Design the inner carrier of a desktop robot hand, 100 a year, measured from mid-palm on the index knuckle's axis, with x toward the thumb, y out of the back and z along the fingers. It stands on two palm pads at y = -11 mm, at (x, z) = (-31, -73) and (-15, -65.5), each with an M3 pilot hole, 9 mm deep, in a 6.2 mm conical socket, and holds a 47 x 35 mm breadboard with its underside at y = 16, centred on x = 0.5, z = -75, with two screw holes 35.6 mm apart and a 35 N push along x from a USB plug. It also holds a 9 g servo (case 22.8 x 12.2 mm, 0.177 N·m at stall, link force up to 31 N in the thumb's travel and 45 N when it stalls on the thumb's stop) with its shaft through (-2.9, 4.4, -91.1), level with the underside of its ears, along (0.34, 0.41, -0.84), and a back cover that hooks round an edge at x = 28.5, y = 10.5 to 13 and z = -88 to -62, and screws to a face at x = -42.7, y = 2, z = -73.

Three things at odd angles have to hang on two palm pads, so one printed piece replaces a set of brackets. It is PLA, printed with the breadboard's face down: that face comes out flat, and the legs and the servo's cradle grow upward. The plate's rims stand out past the plinth by up to 7 mm, 3 mm over the bed, and need supports.

- **Plate:** 2.5 mm thick, with a 3 mm plinth that brings the breadboard to y = 16. Two screws take the USB push.
- **Legs:** 9.6 mm in diameter and 24 mm long. Cones at their feet enter the palm's sockets. The screw heads sit deep inside, their tops 4 mm from the joint, so M3x12 screws reach 8 mm into the palm.
- **Cradle:** a pocket with 0.25 mm of play round the servo's case, open on one side so that the servo slides in. A slot lets its lead in with it, and two pilot holes take the ear screws.
- **Cover:** the plate is cut back to x = 28.5 where the hook grips, and the cut's ends locate it. A post of 8.5 x 9 mm takes the cover's screw.

The part in build123d (millimetres):

```python
"""Deck. Carries the breadboard, the thumb's swing servo and the back shell."""

from build123d import *

THUMB_PIVOT = (28.4, -27, -47.1)
THUMB_TURN = (-154, 20, 135)
CASE_L = 22.8
CASE_W = 12.2
CASE_DOWN = 15.9
CASE_END = 6.1
EARS_L = 32.3
EAR_PITCH = 27.8
HORN_UNDER = 13.5
CASE_MID = CASE_END - CASE_L / 2
EAR_YS = (CASE_MID - EAR_PITCH / 2, CASE_MID + EAR_PITCH / 2)
POCKET_PLAY = 0.25
LEAD_Z = -14.2
M3_SINK = 6.4
M3_FREE = 3.3
M3_PILOT = 2.5
PROUD = 0.8
SMALL_PILOT = 1.6
SPIGOT_D = 6
SPIGOT_H = 1.2
LEAD_IN = 0.5
TAB_X = -42.7
TAB_Y = 2
TAB_Z = -73
TAB_T = 3
HOOK_X = 28.5
HOOK_Z = (-88, -62)
HOOK_GRIP = 2.5
HOOK_PLAY = 0.4
ARM_Z = (52.9, 55.9)
SWING_SERVO_AT, SWING_SERVO_TURN = (27.4, 40), 125
DECK, DECK_Y, DECK_T = [(31, -58), (-24, -58), (TAB_X, -62), (TAB_X, -78), (-36, -93), (31, -93)], 13, 2.5
PLINTH_Y = 16  # lifts the breadboard until a USB plug, 10.6 x 8.5, clears the edge of its window in the back shell
DECK_NOTCH = [(15.6, -94), (12, -85), (-9, -94)]  # for the swing servo's ear and horn
DECK_LEGS, LEG_D, PAD_Y, CRADLE_LIP, CRADLE_END = [(-31, -73), (-15, -65.5)], 9.6, -11, 1, -101
DECK_GRIP = 4
BREADBOARD, BREADBOARD_AT, PITCH = (47, 35, 8.5), (0.5, -75), 2.54  # 170 points
BREADBOARD_HOLES = [(-7 * PITCH, 0), (7 * PITCH, 0)]
CARRIER = Pos(THUMB_PIVOT) * Rot(*THUMB_TURN)
SWING_SERVO = CARRIER * Pos(*SWING_SERVO_AT, ARM_Z[0] - HORN_UNDER) * Rot(0, 0, SWING_SERVO_TURN)
ON_DECK = Pos(BREADBOARD_AT[0], PLINTH_Y, BREADBOARD_AT[1]) * Rot(-90, 0, 0)  # z out of the back, y toward the wrist
AGAINST_X = Rot(0, -90, 0)
ALONG_Y = Rot(-90, 0, 0)
OVER = Rot(180, 0, 0)


def slab(x, y, z):
    """A box between two limits on each axis."""
    return Solid.make_box(x[1] - x[0], y[1] - y[0], z[1] - z[0], Plane(origin=(x[0], y[0], z[0])))


def rod(d, z0, z1):
    return Solid.make_cylinder(d / 2, z1 - z0, Plane.XY.offset(z0))


def turned(side):
    """A solid of revolution from its half section, given as (radius, height)."""
    return Solid.revolve(Face(Wire.make_polygon([(r, 0, z) for r, z in side])), 360, Axis.Z)


def screw_way(depth, d=M3_FREE):
    """The room for a countersunk M3 whose head ends at z = 0, over a free hole or a pilot hole."""
    rim = M3_SINK / 2
    return turned([(0, 3), (rim, 3), (rim, 0), (d / 2, d / 2 - rim), (d / 2, -depth), (0, -depth)])


def spigot(play=0):
    """A locating cone that stands on z = 0; with play, its socket."""
    return Solid.make_cone(SPIGOT_D / 2 + play, SPIGOT_D / 2 + play - 0.6, SPIGOT_H + 2 * play)


def servo_pocket(side):
    """The room for a servo that slides in through the face at x = side, with a lead-in and the pilot holes for its ears."""
    across, ends, floor = (-CASE_W / 2 - POCKET_PLAY, 15), (CASE_END - CASE_L - POCKET_PLAY, CASE_END + POCKET_PLAY), -CASE_DOWN - POCKET_PLAY
    mouth = [(side - LEAD_IN + out, y, z) for out in (0, 2 * LEAD_IN) for y in (ends[0] - out, ends[1] + out) for z in (floor - out, 1)]
    room = slab(across, ends, (floor, 1)).fuse(ConvexPolyhedron(mouth, align=None, mode=Mode.PRIVATE).solid())
    return room.fuse(slab(across, (CASE_MID - 22, CASE_MID + 22), (0, 20)), *[Pos(0, y) * rod(SMALL_PILOT, -6.5, 1) for y in EAR_YS])


def lead_slot():
    """Open to the side that the servo slides in from."""
    return slab((-2.6, 15), (0, 16), (-CASE_DOWN - POCKET_PLAY, LEAD_Z + 3))


def tab_place():
    """The head of the screw that holds the back shell."""
    return Pos(TAB_X - TAB_T - PROUD, TAB_Y, TAB_Z) * AGAINST_X


def deck_screw_places():
    return [Pos(x, PAD_Y + DECK_GRIP, z) * ALONG_Y for x, z in DECK_LEGS]


with BuildPart() as deck:
    with BuildSketch(Plane.XZ.offset(-DECK_Y)):
        Polygon(*DECK, align=None)
    extrude(amount=DECK_T, dir=(0, -1, 0))
    add([Pos(x, 0, z) * ALONG_Y * rod(LEG_D, PAD_Y, DECK_Y) for x, z in DECK_LEGS])
    add(slab((TAB_X, TAB_X + 8.5), (TAB_Y - 4, DECK_Y), (TAB_Z - 4.5, TAB_Z + 4.5)))  # the post for the shell's tab
    add(SWING_SERVO * slab((-CASE_W / 2 - CRADLE_LIP, 22), (CASE_MID - EARS_L / 2, CASE_MID + EARS_L / 2), (-CASE_DOWN - 2.5, 0)))
    add(slab((-70, 70), (PAD_Y, DECK_Y), (CRADLE_END, 0)), mode=Mode.INTERSECT)
    with BuildSketch(Plane.XZ.offset(-PLINTH_Y)):
        Polygon(*DECK, align=None)
        with Locations((HOOK_X - HOOK_GRIP - 2, BREADBOARD_AT[1])):
            Rectangle(BREADBOARD[0] + 15, 2 * BREADBOARD[1], align=(Align.MAX, Align.CENTER), mode=Mode.INTERSECT)
    extrude(amount=PLINTH_Y - DECK_Y, dir=(0, -1, 0))
    add([Pos(x, PAD_Y, z) * ALONG_Y * OVER * spigot() for x, z in DECK_LEGS])
    add([SWING_SERVO * room.mirror(Plane.YZ) for room in (servo_pocket(CASE_W / 2 + CRADLE_LIP), lead_slot())], mode=Mode.SUBTRACT)
    with BuildSketch(Plane.XZ.offset(-PLINTH_Y)):
        Polygon(*DECK_NOTCH, align=None)
    extrude(amount=PLINTH_Y - DECK_Y + DECK_T, dir=(0, -1, 0), mode=Mode.SUBTRACT)
    add(slab((HOOK_X, 40), (0, PLINTH_Y), (HOOK_Z[0] - HOOK_PLAY, HOOK_Z[1] + HOOK_PLAY)), mode=Mode.SUBTRACT)  # locates the shell's hook
    for place in deck_screw_places():
        add([place * screw_way(7), place * rod(M3_SINK, 0, 30)], mode=Mode.SUBTRACT)
    add(tab_place() * rod(M3_PILOT, -TAB_T - PROUD - 7, 0), mode=Mode.SUBTRACT)
    add([ON_DECK * Pos(hole) * rod(SMALL_PILOT, -6, 0) for hole in BREADBOARD_HOLES], mode=Mode.SUBTRACT)

result = deck.part
```
